Please design the fixed foot for a compression spring that presses a roller arm onto a winch drum.

Taking the spring's axis and its lower end as datum:
- An upright structural steel plate, the only support, has its face 102 mm to one side.
- The spring is 40 mm in outside diameter and pushes straight down; allow 1 kN.
- A steel centring peg sits under the spring. Its shank is 12 mm in diameter and 8 mm long, and it is fixed into the seat for good.
- The drum's flange, of 260 mm radius, turns close by. Its axis is square to the upright plate, 278 mm away along that plate and 108 mm below the datum. Keep at least 8 mm clear of it.

The place is sheltered but damp. One per machine, 12 a year.

A flat tongue welded to the upright plate does this job, laser-cut from 8 mm S355. The thickness equals the peg's shank, so the peg ends flush underneath and can be welded there.

The load bends the tongue at its root: 1 kN × 102 mm = 102 N m on 50 × 8² / 6 = 533 mm³, or 191 MPa. S355 carries that without a gusset.

The width of 50 mm leaves 5 mm round the 40 mm spring. A wider tongue would approach the drum. As drawn, its lower edge lies 253 mm across and 100 mm up from the drum's axis, a distance of 272 mm, so 12 mm stay free. The tip ends 25 mm beyond the spring's axis, with corners of 15 mm radius. The hole is 12.3 mm, an easy fit for the peg before welding.

CAD program (FreeCAD, mm):

```python
"""Spring seat. The origin is on the spring's axis at the underside; the spring stands on the top face, at z = 8. The upright plate is toward +x, the drum toward -y."""

import FreeCAD as App
import Part
from FreeCAD import Vector

TUBE = 30
TOWER_X = 57
BAY_X = TOWER_X + TUBE
ROPE_X = -20
SPINE = 8
SPINE_X = BAY_X - SPINE
DRUM_X = ROPE_X - 3
PILOT_D = 12

seat = Part.makeBox(SPINE_X - DRUM_X + 25, 50, SPINE, Vector(-25, -25, 0))
corners = [
    e for e in seat.Edges
    if abs(e.CenterOfMass.x + 25) < 0.01 and abs(e.CenterOfMass.z - SPINE / 2) < 0.01
]
seat = seat.makeFillet(15, corners)
seat = seat.cut(Part.makeCylinder((PILOT_D + 0.3) / 2, SPINE + 2, Vector(0, 0, -1)))

result = seat
Part.show(result)
```
